The soft palm cover of a prosthetic hand needs a stiff shell behind it. Axes: x to the thumb, y to the back, z from the wrist.

- Cover: its inside lies 1.8 mm within the supplied hand surface. Its 1.2 mm lip hooks behind your rim and ends at y = 4. Sixteen 4 mm studs with 5.4 mm heads button through at x/z: -9/35.5, 2/35, -24/47, -4/49, -16/59, -29/66, -4/67, -18/81, -31/84, -18.5/97, 1/97, 20/89, 20/101, -19/113, 1/116, 20.5/113.
- Frame: face at y = 0, or y = 4 above z = 100. Screws of 2 mm come through at -16/72, 1.7/80 and -13/42.5; moving springs pass 2.6 mm from the first two.
- Four 15 mm drives at 19.6 mm pitch at the knuckles, closing toward the wrist, and their finger notches, as drawn. The cover floors each notch with a sill, 1.2 mm thick and 15.8 mm wide, that reaches in through your shell.
- Thumb opening: 40 × 42 mm about 25.5/58.5.

Fingers press objects in with 50 N. 200 yearly.

The shell follows a sculpted surface and carries posts, ribs and sixteen holes. At 200 a year a mould for that would not pay, so it is printed in PA12 powder, which also needs no draft.

The wall is 1.3 mm, and the grip passes to the frame instead of bending it. Three posts of 5 mm take the screws in 1.6 mm pilot holes. The two upper posts are flattened to 4 mm, because the full round would leave the springs only 0.1 mm. Higher up, three 1.6 mm ribs stand between the drives and rest on the frame. They are cut away locally, 6.4 mm wide, to bridge the stud heads.

Stud holes are 4.1 mm, so the shanks fit closely and the heads hold. Two holes leave the places in the brief: at -19/113 the hole would break into the little finger's notch over 2.9 mm, a quarter of its rim, and at 20.5/113 into the index finger's over 0.6 mm. They are at -19/108 and 20.5/110 instead, which leaves at least 1.8 mm of shell between hole and notch. The cover's designer is asked to move the two studs to the same places, 5 and 3 mm toward the wrist; without that they don't button in. The rim ends at y = 3.1, which squeezes the cover's lip by 0.3 mm against whatever closes the back.

The part in build123d (millimetres):

```python
"""Palm shell. Stiff shell under the soft cover, on three posts from the frame; three ribs between the drives bridge the studs' heads and pass the grip to the frame"""

import math
from bisect import bisect
from collections import namedtuple
from functools import cache
from itertools import accumulate, pairwise
from build123d import *

Finger = namedtuple("Finger", "x z fan proximal distal")
FINGERS = {
    "index": Finger(30.3, 122.7, 3.5, "short", "long"),
    "middle": Finger(10.7, 128.5, 0, "long", "medium"),
    "ring": Finger(-9, 128.5, -2, "long", "medium"),
    "little": Finger(-28.7, 120.2, -4, "short", "short"),
}
OPPOSITION_AT = (21, -22.5, 57)
PALM_ROWS = [
    (30.5, -23, 23, -26.5, 19.5, (2, 2), -3.5),
    (34, -25.5, 26, -26.5, 20, (2.2, 2.2), -3),
    (38, -30, 31, -26.5, 20.5, (2.6, 2.5), -1.5),
    (45, -35, 36, -26, 21, (3.1, 3), 0),
    (58, -39.5, 38, -24.5, 21, (3.5, 3.7), 1.5),
    (72, -41.5, 39, -21.5, 21, (3.6, 4.4), 2),
    (88, -42.5, 40.5, -17.5, 20.5, (3.8, 5.4), 2),
    (104, -42.5, 42, -16.5, 19.5, (4.2, 6), 2),
    (115, -42.5, 43.5, -16, 18, (4.4, 6), 2),
    (122, -42, 43.5, -15, 16, (4.4, 5.4), 2),
    (126, -40, 42, -13.5, 14, (4, 4.4), 2),
    (129, -33.5, 34.5, -11.5, 12.5, (3.4, 3.4), 2),
    (132, -23.5, 22.5, -8.5, 10.5, (2.8, 2.8), 2),
    (134.5, -13, 12.5, -4.5, 7.5, (2.3, 2.3), 2),
    (135.7, -5, 5.5, -1, 4.5, (2, 2), 2),
    (136, -1.5, 2, 0.8, 3.2, (2, 2), 2),
]
PARTING_Y = 4  # palm cover against back cover
COVER_WALL = 1.8
SHELL_WALL = 1.3
LIP = 1.2
LIP_SQUEEZE = 0.3
STUD_D = 4
STUD_PLAY = 0.1
COVER_STUDS = [(-9, 35.5), (2, 35), (-24, 47), (-4, 49), (-16, 59), (-29, 66), (-4, 67), (-18, 81), (-31, 84),
               (-18.5, 97), (1, 97), (20, 89), (20, 101), (-19, 108), (1, 116), (20.5, 110)]  # x, z; (-19, 108) and (20.5, 110) keep clear of the notches
NOTCH_W = 16.2
NOTCH_R = 2.5
NOTCH_DROP = 7.9
NOTCH_BACK = 8.2
Drilling = namedtuple("Drilling", "kind d at along depth sink blind", defaults=(0, False))
LEAD_D, LEAD = 0.19 * IN, IN / 24  # No. 10-24 UNC, only an entry in the table of pitches: this part has no tapped holes
PITCH = {1.6: 0.35, 2: 0.4, 3: 0.5, LEAD_D: LEAD}
FRONT = (0, -1, 0)
RIB_Y = 4
BEAM_Y = 0
BEAM_TOP = 100
SHELL_POSTS = [(-16, 72), (1.7, 80), (-13, 42.5)]
POST_D, POST_W = 5, 4  # the two upper posts have flats, where the link springs pass them
SHELL_RIB_T, SHELL_RIB_Z, SHELL_RIB_PLAY, STUD_ROOM_D, STUD_ROOM_Y = 1.6, (90, 123), 0.5, 6.4, -10
UPRIGHT = Plane((0, 0, 0), x_dir=(0, 0, 1), z_dir=(0, 1, 0))  # rows that run along z, across x, deep in y


def section(x, y0, y1, z0, z1, n, mid):
    """The outline across X at x: y0 to y1 wide at height mid, z0 to z1 high. n above and below: 2 an ellipse, 6 nearly square."""
    y, half, edges = (y0 + y1) / 2, (y1 - y0) / 2, []
    for high, power in zip((z1 - mid, z0 - mid), n):
        turns = [k * math.pi / 400 for k in range(401)]
        rise = [abs(math.sin(t)) ** (2 / power) if 0 < k < 400 else 0 for k, t in enumerate(turns)]
        fine = [Vector(x, y + half * math.copysign(abs(math.cos(t)) ** (2 / power), math.cos(t)), mid + high * r) for t, r in zip(turns, rise)]
        run = [0, *accumulate((b - a).length for a, b in zip(fine, fine[1:]))]
        spots = [(bisect(run, s := run[-1] * k / 12) - 1, s) for k in range(1, 12)]
        points = [fine[0], *(fine[i] + (fine[i + 1] - fine[i]) * ((s - run[i]) / (run[i + 1] - run[i])) for i, s in spots), fine[-1]]
        ways = [Vector(0, 0, way * high).normalized() * (run[-1] / 12) for way in (1, -1)]
        edges.append(Edge.make_spline(points, ways, parameters=list(range(13)), scale=False))
    return Wire(edges)


def even(rows, count):
    """Rows at even steps, on curves that pass through the given ones and never overshoot them."""
    flat = [(*r[:5], *(r[5] if isinstance(r[5], tuple) else (r[5], r[5])), r[6] if len(r) > 6 else (r[3] + r[4]) / 2) for r in rows]
    steps = [math.hypot(b[0] - a[0], max(abs(v - u) for u, v in zip(a[1:5], b[1:5]))) for a, b in zip(flat, flat[1:])]
    rates = [[(v - u) / h for u, v in zip(a, b)] for a, b, h in zip(flat, flat[1:], steps)]
    slopes = [rates[0], *([2 * p * q / (p + q) if p * q > 0 else 0 for p, q in zip(a, b)] for a, b in zip(rates, rates[1:])), rates[-1]]
    out = []
    for i in range(count):
        s, k = i * sum(steps) / (count - 1), 0
        while k < len(steps) - 1 and s > steps[k]:
            s, k = s - steps[k], k + 1
        t, h = s / steps[k], steps[k]
        r = [(1 + 2 * t) * (1 - t) ** 2 * a + t * (1 - t) ** 2 * h * p + t * t * (3 - 2 * t) * b + t * t * (t - 1) * h * q
             for a, b, p, q in zip(flat[k], flat[k + 1], slopes[k], slopes[k + 1])]
        out.append((*r[:5], (r[5], r[6]), r[7]))
    return out


def inset(rows, wall):
    """The rows of the surface that lies one wall inside; the first stays on its station."""
    out = []
    for k, row in enumerate(rows):
        a, b = rows[max(k - 1, 0)], rows[min(k + 1, len(rows) - 1)]
        flare = [(b[i] - a[i]) / (b[0] - a[0]) * (-1) ** i for i in range(1, 5)]
        shift = wall * math.sin(sum(map(math.atan, flare)) / 4) * bool(k)
        sides = [row[i] + (-1) ** i * (s * shift - wall * math.hypot(1, s)) for i, s in zip(range(1, 5), flare)]
        out.append((row[0] + shift, *sides, *row[5:]))
    return out


def body(rows, wall=0.0, count=20, at=Plane.XY):
    """A smooth solid through the rows, or the room one wall inside it."""
    return Solid.make_loft([at * section(*r) for r in inset(even(rows, count), wall)])


def slab(x0=-200, x1=200, y0=-200, y1=200, z0=-200, z1=300):
    """A box between the given limits."""
    return Solid.make_box(x1 - x0, y1 - y0, z1 - z0, Plane((x0, y0, z0)))


@cache
def palm_body(wall=0.0):
    return body(PALM_ROWS, wall, 30, UPRIGHT)


@cache
def knuckle_notches():
    with BuildPart() as notch:
        with BuildSketch(Plane.XZ.offset(-NOTCH_BACK)):
            with Locations((0, -NOTCH_DROP)):
                RectangleRounded(NOTCH_W, 30, NOTCH_R, align=(Align.CENTER, Align.MIN))
        extrude(amount=40)
    return [knuckle(name) * notch.part for name in FINGERS]


def knuckle(name):
    finger = FINGERS[name]
    return Pos(finger.x, 0, finger.z) * Rot(0, finger.fan, 0)


def drilled_depth(hole):
    """How far the drill's full diameter goes into a blind hole."""
    return hole.depth + (2 * PITCH[hole.d] if hole.kind == "tap" else 0)


def drill(holes):
    """Cuts the holes into the piece that is being built."""
    cutters = []
    for hole in holes:
        mouth = Plane(hole.at, z_dir=hole.along)
        cutters.append(Solid.make_cylinder(hole.d / 2, hole.depth, mouth))
        if hole.blind:
            r, depth = (hole.d - (PITCH[hole.d] if hole.kind == "tap" else 0)) / 2, drilled_depth(hole)
            cutters.append(Solid.make_cone(r, 0, 0.6 * r, mouth.offset(depth)))
            if hole.kind == "tap":
                cutters.append(Solid.make_cylinder(r, depth, mouth))
        if hole.sink:
            cutters.append(Solid.make_cone(hole.sink / 2, hole.d / 4, hole.sink / 2 - hole.d / 4, mouth))
    add(cutters, mode=Mode.SUBTRACT)


def sills(back):
    return [knuckle(name) * slab(0.2 - NOTCH_W / 2, NOTCH_W / 2 - 0.2, -30, back, -NOTCH_DROP - LIP, NOTCH_R - NOTCH_DROP) for name in FINGERS]


def cover_studs(d):
    return [Solid.make_cylinder(d / 2, 40, Plane((x, 0, z), z_dir=FRONT)) for x, z in COVER_STUDS]


SOLID_FROM = 122.5  # above it the shells are solid between the knuckles


def midway(neighbours, z):
    """(x, z) halfway between the axes of two fingers."""
    return sum(finger.x + (z - finger.z) * math.tan(math.radians(finger.fan)) for finger in neighbours) / 2, z


with BuildPart() as ribs:
    with BuildSketch(Plane.XZ.offset(-RIB_Y)):
        for neighbours in pairwise(FINGERS.values()):
            with BuildLine():
                Line(*(midway(neighbours, z) for z in SHELL_RIB_Z))
            trace(line_width=SHELL_RIB_T)
    extrude(amount=40, dir=FRONT)
    add(palm_body(COVER_WALL + SHELL_WALL / 2), mode=Mode.INTERSECT)
    add(slab(y0=BEAM_Y, z1=BEAM_TOP + SHELL_RIB_PLAY), mode=Mode.SUBTRACT)
    drill([Drilling("drill", STUD_ROOM_D, (x, STUD_ROOM_Y, z), FRONT, 10) for x, z in COVER_STUDS])
with BuildPart() as posts:
    with BuildSketch(Plane.XZ.offset(-BEAM_Y)):
        with Locations(*SHELL_POSTS):
            Circle(POST_D / 2)
        with Locations(*SHELL_POSTS[:2]), GridLocations(POST_W + POST_D, 0, 2, 1):
            Rectangle(POST_D, POST_D, mode=Mode.SUBTRACT)
    extrude(amount=40)
    add(palm_body(COVER_WALL + SHELL_WALL / 2), mode=Mode.INTERSECT)
    drill([Drilling("drill", 1.6, (x, BEAM_Y, z), FRONT, 7.5) for x, z in SHELL_POSTS])
with BuildPart() as shell:
    add(palm_body(COVER_WALL) & slab(y1=PARTING_Y - LIP + LIP_SQUEEZE))
    add(palm_body(COVER_WALL + SHELL_WALL) & slab(z1=SOLID_FROM), mode=Mode.SUBTRACT)
    add([*knuckle_notches(), *sills(0), *cover_studs(STUD_D + STUD_PLAY)], mode=Mode.SUBTRACT)
    with BuildSketch(Plane.XZ.offset(8)):  # opening for the thumb
        with Locations((OPPOSITION_AT[0] + 4.5, OPPOSITION_AT[2] + 1.5)):
            RectangleRounded(40, 42, 11)
    extrude(amount=30, mode=Mode.SUBTRACT)
    add([posts.part, ribs.part])

result = shell.part
```
